The upper 400 mm of a UV lamp tower's column stands on a lower length of 95 mm outside diameter and carries a 2.5 kg sensor head, whose plate has M5 screws at a radius of 41 mm, 54 degrees each side of the +x and -x directions. At the joint, four flat steel bars inside, 12 x 3 mm with M3 threads 16 mm above it, at 0, 90, 180 and 270 degrees, tie the two lengths together. Ten lamps stand round it every 36 degrees from +x, held by spring clips that seat on a 47.5 mm radius with M3 screws 78 mm above the joint; a cable runs up the middle, a shove on the tower bends the joint with up to 20 N m, and 200 are needed a year.

Flat seats for the bars and threads for the head are needed inside a 400 mm tube, where no cutter reaches far. An extrusion has them along its whole length, so the column is a 6063-T6 profile, sawn and drilled.

The wall is 3 mm, which gives an M3 clip screw six turns of thread. Four inner flats lie 43 mm from the axis for the splice bars. Four ports with 4.2 mm bores, the tapping size for M5, need only a tap, 16 mm deep at the top end. They stand midway between neighbouring lamps, clear of the clip screws.

Bending is no issue: 20 N m on a section modulus of at least 19,000 mm³ is about 1 MPa. At the joint two opposite bars, 83 mm apart, take 240 N each through one M3 screw, 48 MPa in shear. The middle stays open for the cable.

The part in CadQuery (millimetres):

```python
"""Upper column."""

from math import cos, radians, sin
import cadquery as cq

CLEAR = {3: 3.4, 4: 4.5, 5: 5.5, 6: 6.6, 8: 9}  # ISO 273 medium


def polar(r, bearing):
    return r * cos(radians(bearing)), r * sin(radians(bearing))


def about(middle, *offsets):
    return [middle + s * a for a in offsets for s in (-1, 1)]


def facing(bearing, r, z):
    """A plane whose z looks outward and whose y looks up."""
    return cq.Plane(origin=(*polar(r, bearing), z), xDir=(*polar(1, bearing + 90), 0), normal=(*polar(1, bearing), 0))


LAMPS = 10
LAMP_BEARINGS = [360 / LAMPS * k for k in range(LAMPS)]
COLUMN_D, COLUMN_SPLIT = 95, 872
COLUMN_WALL, COLUMN_FLAT, PORT_R, PORT_BOSS, PORT_D, PORT_TAP = 3, 43, 41, 10, 4.2, 16
PORT_BEARINGS = about(0, 54) + about(180, 54)  # between the lamps
PORTS = [polar(PORT_R, a) for a in PORT_BEARINGS]
SPLICE_PITCH = 32
CLIP_Z = 950
QUARTERS = (0, 90, 180, 270)
HEAD_Z = 1272


def column(length):
    """A round extrusion; inside it four flats for the splice bars and four screw ports"""
    cavity = (
        cq.Workplane("XY")
        .circle(COLUMN_D / 2 - COLUMN_WALL)
        .extrude(length)
        .intersect(cq.Workplane("XY").rect(2 * COLUMN_FLAT, 2 * COLUMN_FLAT).extrude(length))
    )
    body = cq.Workplane("XY").circle(COLUMN_D / 2).extrude(length).cut(cavity)
    boss = (
        cq.Workplane("XY")
        .moveTo(PORT_R, -PORT_BOSS / 2)
        .lineTo(PORT_R + PORT_BOSS / 2, -PORT_BOSS / 2)
        .lineTo(PORT_R + PORT_BOSS / 2, PORT_BOSS / 2)
        .lineTo(PORT_R, PORT_BOSS / 2)
        .threePointArc((PORT_R - PORT_BOSS / 2, 0), (PORT_R, -PORT_BOSS / 2))
        .close()
        .extrude(length)
    )
    for a in PORT_BEARINGS:
        body = body.union(boss.rotate((0, 0, 0), (0, 0, 1), a))
    return body.cut(cq.Workplane("XY").pushPoints(PORTS).circle(PORT_D / 2).extrude(length))


UPPER_L = HEAD_Z - COLUMN_SPLIT
UPPER_HOLES = [(a, SPLICE_PITCH / 2, CLEAR[3]) for a in QUARTERS] + [(a, CLIP_Z - COLUMN_SPLIT, 3) for a in LAMP_BEARINGS]

part = column(UPPER_L)
part = part.cut(cq.Workplane("XY", origin=(0, 0, UPPER_L)).pushPoints(PORTS).circle(5 / 2).extrude(-PORT_TAP))
for bearing, z, d in UPPER_HOLES:
    part = part.cut(cq.Workplane(facing(bearing, COLUMN_D / 2, z)).circle(d / 2).extrude(-5))

result = part
```
